Design the piston for a 25 mm pneumatic cylinder at up to 8 bar, with 393 N upward and 352 N downward, 2,000 a year. It carries a double-acting seal 25 x 18 x 2.2 mm, and above that, loose on its neck, an acetal guide ring 24.8 mm across, with a 15.9 mm bore and 2 mm height; then comes a ring magnet with a 16 mm bore, 3 mm high, glued under a holder. The holder's flange lies 9.7 mm above the piston's underside, and its 12.95 mm pilot reaches 2.5 mm down from there. An M4 screw with a head 7 mm across and 4 mm high comes from below over a 1 mm sealing washer, 7 mm across, and must not touch the rubber buffer that the underside lands on.

The clamping force must go through metal and not through the magnet or the guide ring. So the holder's pilot stands on the floor of a 13 mm bore in the neck, 7.2 mm above the underside. The flange of the piston is 4.5 mm thick, and that leaves 5.2 mm for a ring and a magnet that need 5.0, so the guide ring stays free to turn and to grow.

From below, a 7.4 mm seat 5.3 mm deep takes washer and screw head and leaves the head 0.3 mm inside the underside. The web between the two bores is 1.9 mm; 352 N shears it with about 8 MPa.

At these loads aluminium 6061-T6 is enough and keeps the moving mass low. It is turned and anodised. The outside is 24.6 mm, so that the guide ring touches the bore and the metal does not. The seal groove is 2.4 mm wide on an 18 mm floor.

The part in build123d (millimetres):

```python
"""Piston."""

from build123d import *

EDGE = 0.3
UP = (0, 0, 1)
DOWN = (0, 0, -1)
RIGHT = (1, 0, 0)
BORE_D = 25.0
PISTON_D, NECK_D, NECK_Z, NECK_TOP = 24.6, 15.8, 4.5, 9.5
SEAL_GROOVE_D, SEAL_GROOVE_Z, SEAL_GROOVE_W = 18.0, 1.2, 2.4
GUIDE_RING_H = 2.0
MAGNET_H = 3.0
STACK_PLAY = 0.2
PILOT_D = 13.0
PILOT_H = 2.5
PISTON_SEAT_D = 7.4
PISTON_SEAT_DEPTH = 5.3
PISTON_HOLE_D = 4.3
HOLDER_Z = NECK_Z + GUIDE_RING_H + STACK_PLAY + MAGNET_H
ON_FLOOR = (Align.CENTER, Align.CENTER, Align.MIN)
HANGING = (Align.CENTER, Align.CENTER, Align.MAX)


def facing(point, way):
    """A place on a face: z points out of it, and y is upright where it can be."""
    across = Vector(UP).cross(Vector(way))
    return Plane(point, x_dir=across if across.length else RIGHT, z_dir=way).location


def on(points, way):
    return Locations(*[facing(p, way) for p in points])


def bored(d, depth, lead=0.0):
    """A flat-bottomed hole with a lead-in, at the current locations."""
    Cylinder(d / 2, depth, align=HANGING, mode=Mode.SUBTRACT)
    if lead:
        Cone(d / 2, d / 2 + lead, lead, align=HANGING, mode=Mode.SUBTRACT)


with BuildPart() as piston:
    Cylinder(PISTON_D / 2, NECK_Z, align=ON_FLOOR)
    Cylinder(NECK_D / 2, NECK_TOP, align=ON_FLOOR)
    rims = piston.edges().group_by(Axis.Z)
    chamfer(rims[0] + rims[-1], EDGE)
    with BuildSketch(Plane.XY.offset(SEAL_GROOVE_Z)):
        Circle(BORE_D / 2)
        Circle(SEAL_GROOVE_D / 2, mode=Mode.SUBTRACT)
    extrude(amount=SEAL_GROOVE_W, mode=Mode.SUBTRACT)
    with Locations((0, 0, NECK_TOP)):
        bored(PILOT_D, NECK_TOP - HOLDER_Z + PILOT_H, EDGE)
        bored(PISTON_HOLE_D, NECK_TOP)
    with on([(0, 0, 0)], DOWN):
        bored(PISTON_SEAT_D, PISTON_SEAT_DEPTH, EDGE)

result = piston.part
```
